A toothed belt drives the elbow reducer of a robot arm, and this shaft takes the turning from the belt pulley to the reducer's wave generator. Datum: the reducer's back face, z into the reducer.

- Pulley: bore 8.02 mm, z −23.5 to −11, aluminium. It has a 3 mm key, 10 long, and two set screws, one of which bears on the shaft.
- Main bearing 688-2RS, sealed, 8 × 16 × 5: z −3 to 2. Its outer ring is held both ways, and it must locate the shaft.
- Wave generator: bore 8.02 mm, from z 4 up to an end wall at z 17 with a 5.2 mm hole; a 3 mm key, 10 long, at z 10.
- Pilot bearing 685, 5 × 11 × 5: z 19 to 24, free to float.
- Torque 1 N m at the peak, belt pull 100 N, 4,200 rpm, both directions.
- Greased inside, dry outside.
- 3,000 a year.

The belt pulls outside both bearings, so the section at the main bearing is checked first. There 100 N × 16.75 mm = 1,675 N mm bends the shaft, 7.81 mm across in its relief groove, at 36 MPa. Torsion through a keyseat, taken on 6.2 mm, adds 21 MPa. Even if the groove's corner triples the bending, to about 110 MPa, the tempered steel endures over 400. Strength is no issue; 42CrMo4 is there because a set screw bears on the shaft and reversing keys work in it, and a soft surface would bruise.

The shaft is 8.01 mm over most of its length, a light press in the bearing and a sliding fit in the pulley. A 10 mm collar, 1 mm wide, stops the main bearing at z 2. At z 17 it steps down to 5.01 mm, and this step seats the wave generator's end wall.

It is turned from bar in two chuckings. Two keyseats are milled, 1.8 mm deep and slightly tight on the key, and the bearing seats are ground. In a plain corner a grinding wheel leaves a radius. The bearing's own corner clears only 0.2 mm and the end wall's hole 0.1 mm, so a larger radius would hold them off their shoulders. The wheel therefore runs out into a relief groove, 1 mm wide and 0.1 mm deep, at z 1 to 2 and at z 17 to 18. The grooves' own corners are rounded by 0.1 mm at most, so that nothing stands above the seats.

The model, in build123d:

```python
"""Elbow input shaft."""

from collections import namedtuple
from build123d import *

SQUEEZE = 0.02
CHEEK_FLOOR = 41
Gear = namedtuple("Gear", "size ratio outside flange body length bolts pilot pilot_h flex teeth_h cup output proud output_bolts hub shaft_end dowel output_dowels")
GEAR17 = Gear(17, 100, 79, 9, 63, 33, (71, 8, 4), 52, 2, 42, 6, 19, 46, 3, (34, 8, 4), 26, 17, (3, 8, [0]), (4, 10, [0, 135]))
GEAR14 = Gear(14, 100, 64, 7, 48, 22, (56, 8, 3), 50, 1.5, 35, 5, 12.5, 36, 2, (27, 8, 3), 26, 11, (3, 8, [0]), (3, 8, [0]))
Key = namedtuple("Key", "width shaft_depth hub_depth")
KEYS = {14: Key(5, 3, 2.3), 8: Key(3, 1.8, 1.4)}  # DIN 6885 A, by the shaft's size; servo motors carry the 3 mm key on their 8 mm shafts
INPUT_KEY = {17: 10, 14: 6}  # length, by the gear's size
INPUT_COLLAR_Z = 2
RELIEF_W, RELIEF_DEPTH = 1, 0.1  # grooves at the shoulders, where the grinding wheel runs out
Bearing = namedtuple("Bearing", "bore outside width")
BEARING688, BEARING685 = Bearing(8, 16, 5), Bearing(5, 11, 5)
BELT3, BELT5 = 10, 6  # widths
RIM_T = 1
PULLEY3_Y, PULLEY5_Y = 84, 52.7  # their inner faces
GEAR3_Y = -73
Z = (0, 0, 1)
BACK = (-1, 0, 0)
DOWN = (0, 0, -1)
CUT = Mode.SUBTRACT


def front(x):
    """Sketch coordinates y and z."""
    return Plane.YZ.offset(x)


def outline(plane, corners):
    """A polygon; a corner's third number rounds it."""
    area = sum(a[0] * b[1] - b[0] * a[1] for a, b in zip(corners, corners[1:] + corners[:1]))
    with BuildSketch(plane) as sketch:
        Polygon(*[c[:2] for c in (corners if area > 0 else corners[::-1])], align=None)
        for u, v, radius in (c for c in corners if len(c) > 2):
            fillet(sketch.vertices().sort_by_distance((u, v, 0))[0], radius)
    return sketch.sketch


def turned(axis, profile, at=(0, 0, 0), mode=Mode.ADD):
    """Revolves corners (radius, height) about an axis through a point."""
    radial = Vector(BACK if abs(axis[2]) > 0.5 else DOWN)
    revolve(outline(Plane(at, radial, radial.cross(Vector(axis))), profile), Axis(at, axis), mode=mode)


def pulley_width(belt):
    return belt + 0.5 + 2 * RIM_T


SHAFT_END = {17: -GEAR3_Y - PULLEY3_Y - pulley_width(BELT3), 14: CHEEK_FLOOR + GEAR14.flange - PULLEY5_Y - pulley_width(BELT5)}


def input_shaft_profile(gear):
    r, pin = [(bearing.bore + SQUEEZE / 2) / 2 for bearing in (BEARING688, BEARING685)]
    end, collar, tip = SHAFT_END[gear.size], INPUT_COLLAR_Z, gear.cup + BEARING685.width
    return [(r - 0.3, end), (r, end + 0.3), (r, collar - RELIEF_W), (r - RELIEF_DEPTH, collar - RELIEF_W), (r - RELIEF_DEPTH, collar),
            (5, collar), (5, collar + 1), (r, collar + 1), (r, gear.shaft_end - 0.3), (r - 0.3, gear.shaft_end),
            (pin - RELIEF_DEPTH, gear.shaft_end), (pin - RELIEF_DEPTH, gear.shaft_end + RELIEF_W), (pin, gear.shaft_end + RELIEF_W), (pin, tip - 0.3), (pin - 0.3, tip)]


def input_keys_z(gear):
    """The middles of the pulley's and the wave generator's keys."""
    return SHAFT_END[gear.size] + pulley_width(BELT3 if gear == GEAR17 else BELT5) / 2, (INPUT_COLLAR_Z + 1 + gear.shaft_end) / 2


def key_floor(shaft, length, z=0, tight=0):
    """The floor of a keyseat, on the side of +x."""
    with BuildSketch(front(shaft / 2 - KEYS[shaft].shaft_depth)) as floor:
        with Locations((0, z)):
            SlotOverall(length, KEYS[shaft].width - tight, rotation=90)
    return floor.sketch


gear = GEAR17

with BuildPart() as shaft:
    profile = input_shaft_profile(gear)
    turned(Z, [(0, profile[0][1]), *profile, (0, profile[-1][1])])
    for z in input_keys_z(gear):
        extrude(key_floor(BEARING688.bore, INPUT_KEY[gear.size], z, SQUEEZE), 3, mode=CUT)  # a tight keyseat, P9

result = shaft.part
```
